- Gives an earth strap a sound, removable connection to a buggy's steel frame.
- Stands on a flat face: the side of a 45 mm square tube with 2.5 mm wall and 35 mm of flat, or a 3 mm steel shelf.
- Takes a cable lug for 16 mm²: 12 mm wide, 2 mm thick, held by an M6 x 12 screw. Measured from the screw's axis, the lug's 8.8 mm round barrel starts at 12 mm and lies almost level with the seat.
- Carries fault current from cases that hold 370 V, or ties the 12 V battery's minus to the frame.
- Mud, water and vibration.
- After welding, the frame gets clear lacquer and the shelf black paint.
- Eighteen a year.

A 2.5 mm wall holds only two and a half turns of an M6 thread, so the thread needs a block of its own. A piece of S355 bar, sawn to length and welded on, gives a continuous steel path into the frame. Lacquer or paint under the lug would insulate it, so the block's top face must be masked and its thread plugged before the frame is coated. Once the lug is screwed down, the bare steel round it is sealed with lacquer against rust.

The block is 24 x 20 x 20 mm. Half its length is 12 mm, so the lug's flat rests on it fully and the barrel begins at the edge. It fits on the 35 mm flat with room for a weld all round.

The M6 thread is 12 mm deep. The screw uses 10 mm of it after passing the lug. The tap drill's hole ends 3.5 mm above the base, so the hole stays blind and no water reaches the tube through it.

CAD program (build123d, mm):

```python
"""Earth boss."""

import math
from collections import namedtuple
from build123d import *

CUT = Mode.SUBTRACT
PITCH = {3: 0.5, 4: 0.7, 6: 1, 8: 1.25, 10: 1.5, 12: 1.75}
DEVICE_THREAD = 12


def rounded_path(points, radii, closed):
    """Lines through the points, with a tangent arc at each corner that has a radius."""
    corners = []
    for k, (p, r) in enumerate(zip(points, radii)):
        if not r:
            corners.append((p, None, p))
            continue
        a, b = (points[k - 1] - p).normalized(), (points[(k + 1) % len(points)] - p).normalized()
        half = math.radians(a.get_angle(b)) / 2
        corners.append((p + a * (r / math.tan(half)), p + (a + b).normalized() * (r / math.sin(half) - r), p + b * (r / math.tan(half))))
    edges = []
    for k, (start, middle, end) in enumerate(corners):
        if middle is not None:
            edges.append(Edge.make_three_point_arc(start, middle, end))
        onward = corners[(k + 1) % len(corners)][0]
        if (closed or k + 1 < len(corners)) and (onward - end).length > 1e-6:
            edges.append(Edge.make_line(end, onward))
    return Wire(edges)


def outline(corners):
    """A sketch through corners (u, v) or (u, v, radius)."""
    return Face(rounded_path([Vector(*c[:2]) for c in corners], [c[2] if len(c) > 2 else 0 for c in corners], True))


def oblong(u0, u1, v0, v1, r=0):
    return [(u0, v0, r), (u1, v0, r), (u1, v1, r), (u0, v1, r)]


def prism(corners, start, end, on=Plane.XY, mode=Mode.ADD):
    """Extrudes an outline from start to end along the plane's normal."""
    extrude(on.offset(start) * outline(corners), end - start, dir=on.z_dir, mode=mode)


def block(x0, x1, y0, y1, z0, z1, r=0, mode=Mode.ADD):
    prism(oblong(x0, x1, y0, y1, r), z0, z1, mode=mode)


def bosses(centres, d, start, end, on=Plane.XY, mode=Mode.ADD):
    """Round bosses from start to end along the plane's normal."""
    with Locations(*[on.location * Pos(u, v, (start + end) / 2) for u, v in centres]):
        Cylinder(d / 2, abs(end - start), mode=mode)


def holes(centres, d, start, end, on=Plane.XY):
    bosses(centres, d, start, end, on, CUT)


def turned(profile, on=Plane.XY, mode=Mode.ADD):
    """Revolves a half section of corners (r, z) about the plane's normal."""
    revolve(on * (Plane.XZ * outline(profile)), Axis(on.origin, on.z_dir), mode=mode)


def tap_drill_depth(d, depth, pitch=None):
    return depth + 3 * (pitch or PITCH[d])


def blind_taps(centres, d, depth, on, pitch=None):
    """Tapped holes down from a plane, each with the rest of its tap drill's hole."""
    core, end = (d - (pitch or PITCH[d])) / 2, tap_drill_depth(d, depth, pitch)
    for u, v in centres:
        turned([(0, 0), (d / 2, 0), (d / 2, -depth), (core, -depth), (core, -end), (0, -end - 0.6 * core)], Plane(on.location * Pos(u, v)), CUT)


Bar = namedtuple("Bar", "length width height centres d depth")
EARTH_BAR = Bar(24, 20, 20, [(0, 0)], 6, DEVICE_THREAD)
bar = EARTH_BAR

with BuildPart() as part:
    block(-bar.length / 2, bar.length / 2, -bar.width / 2, bar.width / 2, 0, bar.height)
    if bar.depth:
        blind_taps(bar.centres, bar.d, bar.depth, Plane.XY.offset(bar.height))
    elif bar.centres:
        holes(bar.centres, bar.d, 0, bar.height)

result = part.part
```
